1200 a year, for outdoor use: the soft contact between a steel pressure disc and car side glass. The disc is 21 mm across with 0.2 mm chamfers, and has a central recess 10 mm wide. A screw head in that recess normally sits 0.5 mm below the steel face, and comes level with it when the disc is fully tilted. It needs clear access for a key and must not reach the glass.

The disc is pressed on with up to 1100 N by a turning ball joint, which drags on it with about 0.8 N m. The disc must stand still on the glass while that happens, and the glass must not be marked.

Rubber protects the glass and grips it. With a friction of 0.5 and a mean radius of 8 mm, 1100 N resists 4.4 N m, well over the 0.8 N m of drag, so the disc stands still.

I make it a ring, 20.6 mm outside to match the flat between the chamfers, and 10 mm inside to leave the recess open for the key. Its area is 255 mm², so the pressure reaches 4.3 MPa. That calls for a thin layer: at 0.5 mm the loaded face is about five times the free edge area, so the rubber can hardly bulge out. At 2 mm the ratio would be 1.3 and it would squash visibly. The 0.5 mm also holds the screw head off the glass when the disc is tilted.

Plain chloroprene sheet stands the weather, and a simple die cuts the ring.

The model, in FreeCAD:

```python
"""Facing."""

import FreeCAD as App
import Part
from FreeCAD import Vector

DISC_D = 21
DISC_BREAK = 0.2
RECESS_D = 10
FACING_D, FACING_T = DISC_D - 2 * DISC_BREAK, 0.5  # a ring round the disc's recess

disc = Part.makeCylinder(FACING_D / 2, FACING_T)
recess = Part.makeCylinder(RECESS_D / 2, FACING_T + 2, Vector(0, 0, -1))

result = disc.cut(recess)
Part.show(result)
```
